Please design the rear body of a non-spill coupling that hangs in a tube line. Measure everything forward from its rear face.

The rear takes a 1/4-28 flat-bottom nut: 6.35 mm thread, 0.907 mm pitch, floor 6.4 to 8.5 mm deep, ferrule up to 5.2 mm. The nut is tightened to 0.4 N m, about 315 N of thrust, while the user holds this part. A 1.59 mm tube must stop on the floor, yet 0.5 L/min of water must pass with under 0.5 bar lost.

A 4.2 mm valve spring rests on this part at 8.2 mm. The PP-GF30 nose enters from the front: a plug 6.3 mm across at its end, 8.9 mm, widening 1° a side to 11.3 mm, then a 7.8 mm spigot to its flange at 13.2 mm. The spring's bore through the plug is 4.7 mm across at the plug's end. That joint must be permanent, leak-tight and free of glue.

Water and 70% ethanol, up to 1 bar and 49 °C. Stay within 12.5 mm across. Yearly need: 100,000.

Tube and flow pull the through hole in opposite directions. At 1.3 mm it leaves the tube a 0.14 mm shoulder, and water at 6.3 m/s loses about 0.3 bar. The port is 6.6 mm deep, which leaves a 1.6 mm floor before the spring. The nut's thrust shears it at 315 / (π × 4.4 × 1.6) = 14 MPa.

I mould it in PP-GF30, the nose's resin, so that the two can be welded ultrasonically. The socket has a 7.4 mm step for the 7.8 mm spigot to melt into, a trap ahead of the spigot for the melt, and a tapered seat that the plug closes toward the liquid.

Twelve ribs, 10 mm over their tops, give grip, and flats 10 mm apart take a spanner. The mould's jaws part through the flats, so the two ribs there are broader, and flanks that would catch follow the pull. An unscrewing core forms the thread. The tapered collar, 11.2 mm at most, carries a recessed label panel.

The part in CadQuery (millimetres):

```python
"""Port housing. Stations run rearward along z from the tip of the nose; the rear face is at z = LENGTH."""

import math
import cadquery as cq

LENGTH, BODY_D, JOINT = 23.4, 11.2, 10.3
DRAFT, BORE_DRAFT, EDGE_R = 1, 0.5, 0.15
BORE_D = 3.0
BORE_END = 2.0
ENTRY_D = 3.4
ENTRY_ANGLE = 15
SEAT_ANGLE, CHAMBER_D = 45, 4.5  # the nose's valve seat and spring chamber, whose bore the spring pocket's mouth meets
SPIGOT_D, SPIGOT_END = 7.8, 12.1  # welded into the port housing
PLUG_D, PLUG_END = 6.3, 14.5  # seats on its taper and its end, and shuts the weld off from the liquid
COLLAR_END, COLLAR_END_D, COLLAR_R, FLAT_DEPTH = 15.6, 10.8, 0.3, 0.2
PANEL_START, PANEL_END, PANEL_W, PANEL_DEPTH, PANEL_R = 12.2, 14.6, 6.8, 0.25, 0.3
GRIP_D, RIB_TOP_D, RIBS = 8.0, 10.0, 12
RIB_R, RIB_FLANK, RIB_FOOT, SPINE_R = 0.65, 15, 2.0, 1.0
FLARE, FLARE_L = 0.03, 1.8  # the share by which the grip widens into the collar, and over what length
RIM_START, RIM_D, RIM_AF, RIM_R, RIM_BLEND = 22.3, 10.6, 10.0, 0.25, 2.0
MOUTH_D, MOUTH_DEPTH = 7.6, 0.1
THREAD_D = 6.35
PORT_DEPTH, FLOOR_T = 6.6, 1.6
HOLE_D, HOLE_FLARE_D = 1.3, 1.6  # stops a 1/16 in tube on the floor, and widens toward the valve
POCKET_D = 4.4  # spring seat
SHEAR, SHEAR_L, LEAD_IN = 0.2, 1.2, 0.3  # the step that the spigot melts its way into, a side and long
FLASH_GAP, TRAP_L = 0.3, 0.8  # room for the melt: across the socket's mouth, and ahead of the spigot
SHEAR_START, TRAP_END = SPIGOT_END - SHEAR_L, SPIGOT_END + TRAP_L
PORT_FLOOR = LENGTH - PORT_DEPTH
SPRING_SEAT = PORT_FLOOR - FLOOR_T


def tan(degrees):
    return math.tan(math.radians(degrees))


def drafted(d, length, angle=BORE_DRAFT):
    """What a diameter grows to over this length."""
    return d + 2 * length * tan(angle)


def on_plug(z):
    """The plug's diameter at this station."""
    return drafted(PLUG_D, PLUG_END - z, DRAFT)


def on_seat(d):
    """The station at which the conical seat has this diameter."""
    return ENTRY_END + (d - ENTRY_D) / 2 / tan(SEAT_ANGLE)


ENTRY_END = BORE_END + (ENTRY_D - BORE_D) / 2 / tan(ENTRY_ANGLE)
CHAMBER_MOUTH_D = drafted(CHAMBER_D, PLUG_END - on_seat(CHAMBER_D))


def half_section(*corners):
    """A polygon from (diameter, station) corners."""
    return cq.Workplane("XZ").polyline([(d / 2, z) for d, z in corners]).close()


def corners_at(*corners):
    """A filter for the round edges at these (diameter, station) corners."""
    return lambda e: e.geomType() == "CIRCLE" and any(
        math.isclose(e.radius(), d / 2, abs_tol=1e-4) and math.isclose(e.Center().z, z, abs_tol=1e-4)
        for d, z in corners
    )


def turned(x, y, degrees):
    """The point (x, y), turned about the origin."""
    c, s = math.cos(math.radians(degrees)), math.sin(math.radians(degrees))
    return cq.Vector(x * c - y * s, x * s + y * c, 0)


def ribbed_grip(length):
    """Round-topped ribs; a flank that would catch in the mould runs the way that the mould opens."""
    # A broader rib on the parting line, which the flats cut level
    quarter = cq.Sketch().circle(GRIP_D / 2).push([(RIB_TOP_D / 2 - RIB_R, 0)]).circle(SPINE_R)
    for angle in range(360 // RIBS, 91, 360 // RIBS):
        crest = turned(RIB_TOP_D / 2 - RIB_R, 0, angle)
        outer = max(angle - 90 + RIB_FLANK, DRAFT)
        inner = angle + 90 - RIB_FLANK
        outer_flank = [crest + turned(RIB_R, y, outer) for y in (-RIB_FOOT, 0)]
        inner_flank = [crest + turned(RIB_R, y, inner) for y in (0, RIB_FOOT)]
        quarter.reset().polygon([*outer_flank, *inner_flank, outer_flank[0]])
        quarter.push([crest.toTuple()]).circle(RIB_R)
    quarter.reset().push([(BODY_D / 2, BODY_D / 2)]).rect(BODY_D, BODY_D, mode="i").reset().clean()
    return (
        cq.Workplane("XY")
        .placeSketch(quarter)
        .extrude(length)
        .edges("|Z")
        .filter(lambda e: math.isclose(math.hypot(e.Center().x, e.Center().y), GRIP_D / 2, abs_tol=0.01))
        .fillet(EDGE_R)
        .mirror("XZ", union=True)
        .mirror("YZ", union=True)
    )


def port_bore():
    """Weld socket with shear step and flash trap, the plug's seat, spring pocket, through hole, threaded port and its mouth."""
    lead_d, lead_end, step_d = SPIGOT_D + FLASH_GAP, SHEAR_START - LEAD_IN, SPIGOT_D - 2 * SHEAR
    trap_d = drafted(step_d, SHEAR_START - TRAP_END)
    return (
        half_section((0, JOINT), (drafted(lead_d, lead_end - JOINT), JOINT), (lead_d, lead_end), (step_d, SHEAR_START),
                     (trap_d, TRAP_END), (on_plug(TRAP_END), TRAP_END), (PLUG_D, PLUG_END), (CHAMBER_MOUTH_D, PLUG_END),
                     (POCKET_D, SPRING_SEAT), (HOLE_FLARE_D, SPRING_SEAT), (HOLE_D, PORT_FLOOR),
                     (THREAD_D, PORT_FLOOR), (THREAD_D, LENGTH - MOUTH_DEPTH),
                     (MOUTH_D, LENGTH - MOUTH_DEPTH), (MOUTH_D, LENGTH), (0, LENGTH))
        .revolve()
        .edges()
        .filter(corners_at((trap_d, TRAP_END), (on_plug(TRAP_END), TRAP_END), (POCKET_D, SPRING_SEAT),
                           (HOLE_FLARE_D, SPRING_SEAT), (THREAD_D, PORT_FLOOR)))
        .fillet(EDGE_R)
    )


def collar_section(under=0):
    return half_section((0, JOINT), (BODY_D - 2 * under, JOINT), (COLLAR_END_D - 2 * under, COLLAR_END), (0, COLLAR_END))


# Ribbed grip, which flares into the collar
flare_end = COLLAR_END - COLLAR_R + FLARE_L
grip = ribbed_grip(RIM_START + RIM_R - flare_end)
outline = grip.faces("<Z").wires().val()
flare = cq.Solid.makeLoft([
    outline.scale(1 + FLARE * share ** 2).translate(cq.Vector(0, 0, flare_end - share * FLARE_L))
    for share in (1, 0.5, 0)
])

# Tapered collar
collar = collar_section().revolve().edges("<Z").fillet(EDGE_R).edges(">Z").fillet(COLLAR_R)

# Two flats run from the collar along a rib to the rim; the one on -x mirrors the other
flats = (
    half_section((0, JOINT), (BODY_D - 2 * FLAT_DEPTH, JOINT), (COLLAR_END_D - 2 * FLAT_DEPTH, COLLAR_END),
                 (RIM_AF, COLLAR_END + FLARE_L), (RIM_AF, LENGTH), (0, LENGTH))
    .extrude(BODY_D, both=True)
    .mirror("YZ", union=True)
)

# Label panel
panel = (
    cq.Workplane("XZ", origin=(0, 0, (PANEL_START + PANEL_END) / 2))
    .rect(PANEL_W, PANEL_END - PANEL_START)
    .extrude(-BODY_D)
    .edges("|Y")
    .fillet(PANEL_R)
    .cut(collar_section(PANEL_DEPTH).revolve())
)

# Rim with two flats and rounded edges
rim_plane = cq.Workplane("XY", origin=(0, 0, RIM_START))
rim = (
    rim_plane.circle(RIM_D / 2)
    .extrude(LENGTH - RIM_START)
    .intersect(rim_plane.rect(RIM_AF, BODY_D).extrude(LENGTH - RIM_START))
    .edges("|Z")
    .fillet(RIM_BLEND)
    .faces("|Z")
    .edges()
    .fillet(RIM_R)
)

result = (
    cq.Workplane(obj=flare)
    .union(grip.translate((0, 0, flare_end)))
    .union(collar)
    .intersect(flats)
    .cut(panel)
    .union(rim)
    .cut(port_bore())
)
```
